The lower end of a small worm shaft in a robotic hand needs a radial bearing, in the flange between its thrust bearing and its motor. Six a hand make 3,000 a year.

Depths are from the thrust bearing's seat, downward.

- Flange: reamed 5 H7 bore, 2.8 mm deep, right through.
- The motor's pilot, 4.99 mm across, fills the bore from 2.0 mm to its far end.
- The thrust bearing lies flat on the seat, so nothing may stand above it.
- Shaft: hardened and ground, 3.97 mm across, ending at 1.6 mm with a 0.3 mm chamfer.
- Radial load up to 100 N at the end of a grip; 216 rpm under load; lithium grease.

Only 0.5 mm remains between shaft and bore, too little for a ball bearing, so this is a plain sleeve. It is 1.9 mm long: flush with the seat at the top, and 0.1 mm short of the motor's pilot below.

Less its chamfers, the shaft bears over about 1.15 mm. The pressure is 100 N / (4 x 1.15 mm) = 22 MPa, at a sliding speed of only 0.05 m/s. Greased phosphor bronze against a hardened shaft suits that.

The outside is turned to 5.03 mm for a press fit. Pressing closes the bore by about as much, so it is turned to 4.03 mm and ends near 4.00 mm, with 0.03 mm of play on the shaft. Both ends have 0.15 mm chamfers inside and out. The bush can therefore go in either way round, and the shaft finds its way in.

The part in FreeCAD (millimetres):

```python
"""Journal bush. Pressed flush with the thrust bearing's seat, on which the punch stops.
The origin is at mid-length: the seat lies at z = 0.95, and the motor toward -z."""

import FreeCAD as App
import Part
from FreeCAD import Vector

WORM_BUSH = (4, 5, 2.6, 6.4, 0.8, 0.05)  # the flanged bush at the shaft's upper end; only the first two sizes, its bore and its seat, are used here
BUSH_PRESS = 0.03
JOURNAL_BUSH = (WORM_BUSH[0] + BUSH_PRESS, WORM_BUSH[1] + BUSH_PRESS, 1.9, 0.15)  # under the thrust bearing: bore, outside, length and chamfer


def turned(profile):
    """Revolves (diameter, z) points about z."""
    points = [Vector(d / 2, 0, z) for d, z in profile]
    face = Part.Face(Part.makePolygon(points + points[:1]))
    return face.revolve(Vector(0, 0, 0), Vector(0, 0, 1), 360)


def make_sleeve(bore, outside, length, edge):
    end = [(bore, length / 2 - edge), (bore + 2 * edge, length / 2), (outside - 2 * edge, length / 2), (outside, length / 2 - edge)]
    return turned([*end, *((d, -z) for d, z in end[::-1])])


result = make_sleeve(*JOURNAL_BUSH)
Part.show(result)
```
